This disc is the fixed half of a tool that presses an oil seal onto a truck crankshaft. It carries the seal and anchors a pulling stud. Heights run outward from the crankshaft's end.

- Crankshaft: 115 mm track, its edge to be covered; boss 50 mm across, 5 mm high.
- Screws: two M16 x 70, opposite, on an 80 mm circle; heads 24 x 16 mm; holes 63 mm deep.
- Seal: 12 mm wide, free lip 112 mm, stretched to 116.5 mm at most. It starts at 1 to 13 mm; its outer face ends at -4 mm.
- Press cup: bore 116.5 mm, chamfered 0.5 mm, floor stopping at 28 mm, guided 5 mm or more at the start.
- Stud: head 25 x 5 mm on the crankshaft's side, then a 17.05 mm knurl ending 22 mm from the head's outer face.
- Pull 20 kN, in misuse 44 kN with 62.5 N m.
- Oily workshop; 500 a year.

The lip must pass the shaft's edge without touching it. The 116.3 mm rim therefore runs on as a skirt 3.5 mm over the shaft, 0.5 mm short of the fitted seal. Its bore is 115.1 mm, which leaves a 0.6 mm wall. A 30 degree lead-in starts at 109.4 mm, below the free lip.

The rim has 0.2 mm of play in the cup and guides it over 7.4 mm at the start. The back, at 28 mm, is the stop.

A 50.1 mm recess, 6 mm deep, centres on the boss. The stud's head sinks into a pocket in its floor, 1 mm clear of the boss. Counterbores 19.5 mm deep put the screw heads 3.5 mm below the stop.

Bending stays under 47 MPa at 20 kN, so C45 bar will do, though the stud's seat may bed in at 44 kN. Rim, skirt, face, recess and stud seat are turned in one chucking to run true. The rim is polished, then blackened.

The part in CadQuery (millimetres):

```python
"""Pilot."""

from math import radians, tan
import cadquery as cq

EDGE = 0.5  # broken edges
BORE_D = 116.5
SHAFT_D = 115  # track of a lip seal 115 x 150 x 12, DIN 3760
BOSS_D = 50  # the flywheel's spigot, 5 high
REGISTER_PLAY = 0.1  # of the pilot on track and spigot
PLAY = 0.2
PILOT_D = BORE_D - PLAY  # the polished rim carries the seal's lip
PILOT_T = 28
SKIRT_BORE = SHAFT_D + REGISTER_PLAY  # centres on the shaft and covers its edge
SKIRT_L = 3.5  # ends short of the fitted seal
SKIRT_EDGE = 0.2
LEAD_IN_L = 6  # opens the seal's lip
LEAD_IN_ANGLE = 30  # shaft lead-in for a lip seal, DIN 3760
LEAD_IN = LEAD_IN_L * tan(radians(LEAD_IN_ANGLE))
BLEND_R = 4  # from the lead-in to the rim
NOSE_R = 1  # from the back to the lead-in
RECESS_D = BOSS_D + REGISTER_PLAY  # centres on the spigot
RECESS_DEPTH = 6
POCKET_D = 26  # sinks the stud's head
SEAT_D = 17  # bored for the stud's knurl
SEAT_CHAMFER = 1  # clears the fillet under the stud's head
CORNER_R = 0.4  # in skirt, recess and pocket
BOLT_CIRCLE = 80  # two opposite flywheel holes of the crankshaft
BOLT_COUNT = 2
BOLT_HOLE_D = 16.5
COUNTERSINK_D = 18  # clears the 17.7 fillet under an M16 head
COUNTERBORE_D = 26  # DIN 974-1 for M16
COUNTERBORE_DEPTH = 19.5
STUD_HEAD_H = 5


def corners(body, *points):
    """The round edges of a turned body that lie at the given (radius, height) points."""
    return body.edges("%CIRCLE").filter(
        lambda e: any(abs(e.radius() - r) < 1e-3 and abs(e.Center().z - z) < 1e-3 for r, z in points)
    )


rim, skirt, recess, pocket, seat = PILOT_D / 2, SKIRT_BORE / 2, RECESS_D / 2, POCKET_D / 2, SEAT_D / 2
floor = RECESS_DEPTH + STUD_HEAD_H
pilot = (
    cq.Workplane("XZ")
    .polyline([
        (seat, floor), (pocket, floor), (pocket, RECESS_DEPTH), (recess, RECESS_DEPTH), (recess, 0),
        (skirt, 0), (skirt, -SKIRT_L), (rim, -SKIRT_L), (rim, PILOT_T - LEAD_IN_L),
        (rim - LEAD_IN, PILOT_T), (seat, PILOT_T),
    ])
    .close()
    .revolve(360, (0, 0, 0), (0, 1, 0))
)
pilot = corners(pilot, (skirt, -SKIRT_L), (rim, -SKIRT_L)).chamfer(SKIRT_EDGE)
pilot = corners(pilot, (recess, 0), (pocket, RECESS_DEPTH), (seat, PILOT_T)).chamfer(EDGE)
pilot = corners(pilot, (seat, floor)).chamfer(SEAT_CHAMFER)
pilot = corners(pilot, (skirt, 0), (recess, RECESS_DEPTH), (pocket, floor)).fillet(CORNER_R)
pilot = corners(pilot, (rim, PILOT_T - LEAD_IN_L)).fillet(BLEND_R)
pilot = corners(pilot, (rim - LEAD_IN, PILOT_T)).fillet(NOSE_R)

pilot = (
    pilot.copyWorkplane(cq.Workplane("XY", origin=(0, 0, PILOT_T)))
    .polarArray(BOLT_CIRCLE / 2, 0, 360, BOLT_COUNT)
    .cboreHole(BOLT_HOLE_D, COUNTERBORE_D, COUNTERBORE_DEPTH)
    .copyWorkplane(cq.Workplane("XY", origin=(0, 0, PILOT_T - COUNTERBORE_DEPTH)))
    .polarArray(BOLT_CIRCLE / 2, 0, 360, BOLT_COUNT)
    .cskHole(BOLT_HOLE_D, COUNTERSINK_D, 90)
)

result = pilot
```
